In a car damper's reservoir, this part keeps oil and nitrogen apart. It slides 8 mm in a honed, hard-anodised bore of 44 each time the suspension goes through full travel. The seal is one O-ring, 40 x 2.5. A bracket clamps the tube right where the piston works, and may squeeze the bore slightly out of round.

Normally both sides have the same pressure. If the gas escapes, the piston lands on the gas cap: a flat face 42.9 across, with a boss 16 in diameter standing 9 high in the middle. It must then bear the proof pressure, 112.5 bar, from the oil side alone. The reservoir is short of gas volume, so any room gained on the gas side helps; about 10 cm³ is hoped for. 1,200 a year.

A cup open to the gas answers two demands at once: it clears the cap's boss and adds volume. At 36 across and 10 deep it gives 10.2 cm³ and leaves 1 mm over the boss.

The web that remains is 5 mm thick. After a landing it bears the proof pressure as a plate held at its rim: 1.24 × 11.25 × (18/5)² = 181 MPa, where 6061-T6 yields at 275. A 4 mm web would see 282 and fail.

The outside is 43.75, so there is 0.25 of play for a squeezed bore, and the O-ring does the sealing. The length of 15 keeps the piston from tipping. The groove, 40 in diameter and 3.3 wide, is in the middle and leaves 2 mm of wall to the cup.

The piston is turned from bar and left uncoated; how it wears on the hard-anodised bore is to be tested. Its edges are broken, so the rim doesn't scrape.

The part in FreeCAD (millimetres):

```python
"""Floating piston."""

import FreeCAD as App
import Part
from FreeCAD import Vector

EDGE = 0.5  # broken edge
BORE = 44
GLAND_D = 40
GLAND_W = 3.3
FLOATER_D, FLOATER_H, FLOATER_CUP, FLOATER_WEB = BORE - 0.25, 15, 36, 5  # its play outlasts the bracket's squeeze; on the gas cap, its web bears the proof pressure


def ring(bore, d, z, h):
    base = Vector(0, 0, z)
    return Part.makeCylinder(d / 2, h, base).cut(Part.makeCylinder(bore / 2, h, base))


floater = Part.makeCylinder(FLOATER_D / 2, FLOATER_H)
floater = floater.cut(
    Part.makeCylinder(FLOATER_CUP / 2, FLOATER_H - FLOATER_WEB, Vector(0, 0, FLOATER_WEB))
)

# every circular edge but the one at the cup's floor
rims = [
    e
    for e in floater.Edges
    if isinstance(e.Curve, Part.Circle) and abs(e.Curve.Center.z - FLOATER_WEB) > 1e-6
]
floater = floater.makeChamfer(EDGE, rims)
floater = floater.cut(ring(GLAND_D, BORE, (FLOATER_H - GLAND_W) / 2, GLAND_W))

result = floater
Part.show(result)
```
